- Closes the connection box at the rear of a servo motor; it comes off for service.
- Datum: shaft axis and the box's rear face, seen from behind with x to the right and y up. The box's edge lies just inside this line, repeated every 90° and joined by arcs of radius 89: (53, 71.5), (53, 82), (47, 90), (−39, 90), (−39, 74), (−55, 74), (−55, 70).
- The notches it forms must stay open for a screw key.
- M5 threads at (45, 81) and every 90° from there.
- A sponge gasket, 2 mm thick, must be held at 1.3 mm. It comes no nearer the axis than 77.5 mm and leaves 8.6 mm holes round the screws. It pushes back with about 0.5 kN.
- A turning screw head on the axis reaches the level of the rear face.
- Coolant spray, IP65.
- 6,000 a year.

The notched outline and the volume point to pressure die casting in A380, with no machining needed for the shape. The plate is 7 mm thick with 2° of draft on its sides.

The gasket must stop at 1.3 mm, which screw torque alone cannot set. Four pads, 8.4 mm across, stand 1.3 mm out of the underside at the screws. They pass through the gasket's holes and land on the metal. Each bears on only 27 mm², so the torque has a limit: a fully tightened M5 screw of class 8.8 pulls with about 7 kN, which is 260 MPa on the pad, and A380 yields at about 160. Tighten the screws to 2.5 N·m. That gives about 2.5 kN each, or 92 MPa, where the gasket needs only 0.13 kN.

Inside a radius of 77 mm I hollow the underside by 3.5 mm. That leaves a 3.5 mm roof and keeps the gasket on flat metal all round. It also lifts the clearance over the turning screw head from 1.3 to 4.8 mm.

Outside a radius of 88 mm the back slopes down toward the corners, and its rim is rounded by 0.8 mm. The M5 holes are countersunk and cast with a little draft.

The part in FreeCAD (millimetres):

```python
"""Rear cover. z = 0 is its flat underside, 1.3 mm behind the box's rear face; z points to the rear, away from the box."""

from math import copysign, cos, radians, sin, sqrt, tan

import FreeCAD as App
import Part
from FreeCAD import Vector

HALF = 90  # half the width across the flats
BARREL = 89  # radius of the floor of the corner channels
COVER_T = 7
GASKET_GAP = 1.3
LOBE_X, BEVEL_X, BEVEL_Y, FLAT_END = -55, 53, 82, 47
NOTCH_X, NOTCH_Y = -39, 74
COVER_SCREW_AT = (45, 81)
COVER_SEAT = 5
COVER_PAD_D = 8.4
COVER_CROWN_R, COVER_FALL, COVER_EDGE_R = 88, 3.2, 0.8
COVER_WALL, COVER_HOLLOW_R = 3.5, 77
AXIS = Vector(0, 0, 1)


def turned(point, angle):
    """A point of the cross-section, turned about the shaft."""
    c, s = cos(radians(angle)), sin(radians(angle))
    return point[0] * c - point[1] * s, point[0] * s + point[1] * c


def around(point, count, start=0):
    return [turned(point, start + 360 * k / count) for k in range(count)]


def leg(radius, side):
    return sqrt(radius**2 - side**2)


COVER_SCREWS = around(COVER_SCREW_AT, 4)
BEVEL_SIDE = [(BEVEL_X, leg(BARREL, BEVEL_X), 2), (BEVEL_X, BEVEL_Y, 3), (FLAT_END, HALF, 3)]
FRAME_FLAT = [*BEVEL_SIDE, (LOBE_X, HALF, 7), (LOBE_X, leg(BARREL, LOBE_X), 2)]
NOTCHED_FLAT = [*BEVEL_SIDE, (NOTCH_X, HALF, 2), (NOTCH_X, NOTCH_Y, 1.5), (LOBE_X, NOTCH_Y, 1.8), FRAME_FLAT[-1]]


def pinwheel(flat, radius, inset=0, z=0):
    """The cover's outline: one flat four times over, with an arc of the channel's floor between."""
    corners = [Vector(x, y, 0) for x, y, _ in flat]
    normals = [(b - a).cross(AXIS).normalize() for a, b in zip(corners, corners[1:])]

    # the flat's two ends are rounded into the channel's floor
    first_r, last_r = flat[0][2], flat[-1][2]
    first_x, last_x = flat[0][0] + first_r, flat[-1][0] - last_r
    first = Vector(first_x, leg(radius + first_r, first_x), 0)
    last = Vector(last_x, leg(radius + last_r, last_x), 0)
    floor_end = Vector(first).normalize()
    floor_start = Vector(last).normalize()

    # each arc: centre, radius (negative in a hollow corner), outward normals at its ends
    arcs = [(first, -first_r, floor_end, normals[0])]
    for corner, (_, _, r), n1, n2 in zip(corners[1:], flat[1:], normals, normals[1:]):
        r = copysign(r, n1.cross(n2).z)
        arcs.append((corner - (n1 + n2) * (r / (1 + n1.dot(n2))), r, n1, n2))
    arcs.append((last, -last_r, normals[-1], floor_start))
    arcs.append((Vector(0, 0, 0), radius, floor_start, Vector(*turned(floor_end, 90), 0)))

    quarter = []
    for k, (centre, r, n1, n2) in enumerate(arcs):
        arc = [centre + n * (r - inset) for n in (n1, (n1 + n2).normalize(), n2)]
        if 0 < k < len(flat):
            quarter.append([quarter[-1][-1], arc[0]])
        quarter.append(arc)

    edges = []
    for angle in range(0, 360, 90):
        for piece in quarter:
            points = [Vector(*turned(point, angle), z) for point in piece]
            curve = Part.Arc(*points) if len(points) == 3 else Part.LineSegment(*points)
            edges.append(curve.toShape())
    return Part.Wire(edges)


def half_section(*points):
    """The section of a round piece, from (radius, z) corners."""
    return Part.Face(Part.makePolygon([Vector(r, 0, z) for r, z in (*points, points[0])]))


def countersunk(size, thickness, draft=0):
    """A clearance hole through a plate on z = 0, sunk from above for an ISO 10642 head."""
    r, head = {3: 1.7, 5: 2.75}[size], 1.12 * size
    section = half_section((0, 0), (r + draft, 0), (r, thickness - head + r), (head, thickness), (head + draft, thickness + 3), (0, thickness + 3))
    return section.revolve(Vector(0, 0, 0), AXIS, 360)


rim = sqrt(FLAT_END**2 + HALF**2)
cover = Part.makeLoft(
    [pinwheel(NOTCHED_FLAT, BARREL), pinwheel(NOTCHED_FLAT, BARREL, COVER_T * tan(radians(2)), COVER_T)],
    True,
    True,
)

crown = half_section((COVER_CROWN_R, COVER_T), (2 * rim - COVER_CROWN_R, COVER_T - 2 * COVER_FALL), (2 * rim - COVER_CROWN_R, COVER_T))
crown.rotate(Vector(0, 0, 0), AXIS, 120)  # the seam falls in a notch, clear of the cover
cover = cover.cut(crown.revolve(Vector(0, 0, 0), AXIS, 360))

# the outer edges of the back, without the circle where the crown begins to fall
back = [
    edge
    for edge in cover.Edges
    if edge.BoundBox.ZMin > COVER_T / 2
    and not (isinstance(edge.Curve, Part.Circle) and abs(edge.Curve.Radius - COVER_CROWN_R) < 0.001)
]
cover = cover.makeFillet(COVER_EDGE_R, back)

depth = COVER_T - COVER_WALL
hollow = Part.makeCone(COVER_HOLLOW_R, COVER_HOLLOW_R - 1, depth)
hollow = hollow.makeFillet(1.5, [edge for edge in hollow.Edges if edge.BoundBox.ZMin > depth / 2])
cover = cover.cut(hollow)

# pads that take the screws' force past the gasket
pad_r = COVER_PAD_D / 2
for at in COVER_SCREWS:
    pad = Part.makeCone(pad_r, pad_r - GASKET_GAP * tan(radians(3)), GASKET_GAP, Vector(*at, 0), Vector(0, 0, -1))
    cover = cover.fuse(pad)
for at in COVER_SCREWS:
    cover = cover.cut(countersunk(5, COVER_SEAT + GASKET_GAP, 0.15).translated(Vector(*at, -GASKET_GAP)))

result = cover
Part.show(result)
```
